A rotary feed-through surrounds the tool axis of a robot, and its outer ring must not turn with the tool; this piece ties the ring to the wrist. Both have their seats in one plane, 102 mm from the tool axis. The wrist offers two M6 threads 56 mm apart, and the ring one M6 thread, centred between them and 117 mm further toward the tool. In between, a disc of 100 mm radius turns just beneath that plane. Allow 20 Nm of drag from seals and slip rings, in both directions. 400 a year.

Only 2 mm separates the seats' plane from the turning disc, so nothing may be bent or ribbed downward. A flat plate laid across the seats is the answer, and the drag loads it edgewise, where it is stiff.

Drag of 20 Nm at 102 mm is 196 N at the single screw. The bending moment grows toward the wrist, and so does the width: 18 mm at the tip and 72 at the root, over a length of 132 mm. In 3 mm S235 that keeps the stress under 15 MPa, even across the root's holes. The root's two screws share the moment as a pair of about 410 N.

The three holes are 6.6 mm, which lets the ring find its own centre before the screws are tightened. The plate is laser-cut, tumbled because it sits where hands connect hoses, and powder-coated.

CAD program (CadQuery, mm):

```python
"""Stay. z = 0 is the seats' plane, 102 mm from the tool axis, and y = 0 lies over that axis; x runs toward the tool from the wrist's tilt axis, 119 mm behind the root's two screws."""

import cadquery as cq

CLEAR = {3: 3.2, 4: 4.5, 5: 5.5, 6: 6.6, 8: 9, 10: 11, 12: 13.5, 16: 17.5, 20: 22, 24: 26}
MIDDLE = (0, 0)


def grid(us, vs, at=MIDDLE):
    return [(at[0] + u, at[1] + v) for u in us for v in vs]


FLANGE = 200
SHEET = 3
STAY_SCREWS = grid([119], [-28, 28])
SPACER = 75
SWIVEL_HIGH = 46
STATOR_BACK = FLANGE + SPACER - SWIVEL_HIGH
STATOR_SCREW = (STATOR_BACK + 7, 0)

root, tip = STAY_SCREWS[0][0], STATOR_SCREW[0]
side = [(root - 8, 36, 4), (root + 10, 36, 10), (tip + 7, 9, 5)]

part = (
    cq.Workplane("XY")
    .polyline([(x, -y) for x, y, _ in side] + [(x, y) for x, y, _ in side[::-1]])
    .close()
    .extrude(SHEET)
)
for x, _, radius in side:
    part = part.edges("|Z").filter(lambda e: abs(e.Center().x - x) < 0.01).fillet(radius)

result = (
    part.faces(">Z")
    .workplane(origin=(0, 0, 0))
    .pushPoints([*STAY_SCREWS, STATOR_SCREW])
    .hole(CLEAR[6])
)
```
